A toy's drive needs a worm on the motor's shaft. It must turn the wheel and hold it when the motor is off. Datum: the height of the wheel's axis, with the motor above.

- Motor shaft: 2 mm, knurled, pointing down, its tip 1.2 mm below the datum. The motor's bearing boss ends 6.2 mm above it.
- Wheel: acetal, 26 straight teeth, module 0.5, 20°, thinned by 0.1 mm for play, 2.4 mm wide, its axis 9 mm from the shaft's.
- Another gear's face passes 3.5 mm from the shaft's axis.

The motor runs at 7,600 rpm with 0.5 mN m and stalls at 2.1 mN m. The wheel pushes back along the shaft with about 2 N at most. Greased, in a closed case. 400,000 a year.

The centre distance settles the pitch diameter: 2 x 9 - 13 = 5 mm. With one start and a lead of 1.57 mm, the lead angle is 5.7°, so the wheel cannot drive the worm back while friction exceeds about 0.1. The outside is 6 mm, which leaves 0.5 mm to the neighbouring gear.

The rubbing speed is π x 5 mm x 7,600 / 60, or 2 m/s. PA6 is chosen to run against the acetal wheel, since unlike plastics wear less on each other.

It is injection moulded, and the mould parts through the axis. Next to the parting line the thread's flanks undercut by about 0.04 mm. It is so little because their 20° is well over the lead angle, and the warm nylon springs out of it. A slide forms the bore.

The worm is 9 mm long and ends 0.8 mm below the motor's boss. The 1.95 mm bore is a press fit on the knurl. It is blind, so the shaft's tip meets its floor and sets the height.

CAD program (FreeCAD, mm):

```python
"""Worm. Right-handed, one start; pressed on the knurl of the motor's shaft, down to its bore's floor."""

import math
import FreeCAD as App
import Part
from FreeCAD import Vector

TIGHT = 0.05
PIN = 2
LEAD = 0.3  # chamfer that leads a peg or shaft in
MODULE = 0.5
WHEEL_TEETH = 26
PINION_TEETH = 9
GEAR_TEETH = 27
CENTRES = MODULE * (PINION_TEETH + GEAR_TEETH) / 2
WORM_D, WORM = 2 * CENTRES - MODULE * WHEEL_TEETH, (-3.6, 5.4)
ROLLER_D = 19
AXLE_Z = ROLLER_D / 2
MOTOR_SHAFT = 9
MOTOR_Z = AXLE_Z + 7.8


def worm_bore():
    floor, mouth, radius = MOTOR_Z - MOTOR_SHAFT - AXLE_Z, WORM[1] - LEAD, (PIN - TIGHT) / 2
    bore = Part.makeCylinder(radius, mouth - floor, Vector(0, 0, floor))
    return bore.fuse(Part.makeCone(radius, radius + LEAD, LEAD, Vector(0, 0, mouth)))


lead, r, flank = math.pi * MODULE, WORM_D / 2, math.tan(math.radians(20))
width = lambda radius: lead / 4 + (radius - r) * flank

worm = Part.makeCylinder(r + MODULE, WORM[1] - WORM[0], Vector(0, 0, WORM[0]))
# the seam stands clear of the ends of the groove's turns
worm.rotate(Vector(0, 0, 0), Vector(0, 0, 1), math.degrees(math.atan2(0.6, 0.8)))

corners = [Vector(radius, 0, s * width(radius)) for radius, s in ((r - 1.25 * MODULE, -1), (r + 0.7, -1), (r + 0.7, 1), (r - 1.25 * MODULE, 1))]
groove = Part.Wire(Part.makePolygon(corners + corners[:1]))
helix = Part.Wire(Part.makeHelix(lead, lead, r).Edges)
turn = helix.makePipeShell([groove], True, True)
for k in range(-3, 4):
    worm = worm.cut(turn.translated(Vector(0, 0, k * lead)))
worm = worm.cut(worm_bore())

result = worm
Part.show(result)
```
